A servo motor's finished rotor is balanced at both ends by drilling metal away, and this ring is the place to drill.

- It sits on a ground steel seat, 40.06 mm across, at each end of the magnets.
- At the front, 3.5 mm is free between the shaft's collar, 43.5 mm across, and the first rotor sleeve.
- The magnets' end faces lie against the ring's plane, from radius 29.5 to 33.5 mm. The ring mustn't lead their flux away.
- Fixed insulation begins at radius 35 mm.
- It turns at 3000 rpm and reaches about 125 °C.
- Two to a motor: 6,000 a year.

Steel here would lie across the magnets' ends and short-circuit part of their flux. Brass doesn't, it is dense, and C360 drills with short chips, which matters beside magnets and a winding. A plain ring is turned from hollow bar.

It fills the 3.5 mm between collar and sleeve. Its outside is 66 mm, just inside the magnets' 67 mm, and clears the insulation by 2 mm. That puts metal as far out as the room safely allows. A 5 mm hole at 28 mm radius, 2.5 mm deep to the tip of an ordinary 118° drill, removes 0.25 g, a correction of about 7 g mm, and leaves at least 1 mm of brass over the sleeve and the magnets. The depth must be set at the tip: the point alone is 1.5 mm long, and 2.5 mm at full diameter would cut into the sleeve.

The 40 mm bore gives 0.06 mm of interference. Brass outgrows steel by about 0.04 mm on the way to 125 °C, so little grip is left, and the ring is also bonded to the sleeve beside it. Its edges are broken so that it starts easily on the seat.

CAD program (FreeCAD, mm):

```python
"""Balance ring."""

import FreeCAD as App
import Part
from FreeCAD import Vector

LEAD = 0.5  # lead-in chamfer
SEAT_D = 40
BALANCE_D, BALANCE_T = 66, 3.5


def section(points):
    """Half a section, as radius and z, to revolve."""
    corners = [Vector(r, 0, z) for r, z in points]
    return Part.Face(Part.makePolygon(corners + corners[:1]))


def ring_section(bore, out, length, lead=LEAD, edge=LEAD):
    """A ring from z = 0 down, with its four edges broken."""
    r, R = bore / 2, out / 2
    return [(r + lead, 0), (R - edge, 0), (R, -edge), (R, edge - length), (R - edge, -length), (r + lead, -length), (r, lead - length), (r, -lead)]


BALANCE_RING = ring_section(SEAT_D, BALANCE_D, BALANCE_T, edge=0.3)

result = section(BALANCE_RING).revolve(Vector(0, 0, 0), Vector(0, 0, 1), 360)
Part.show(result)
```
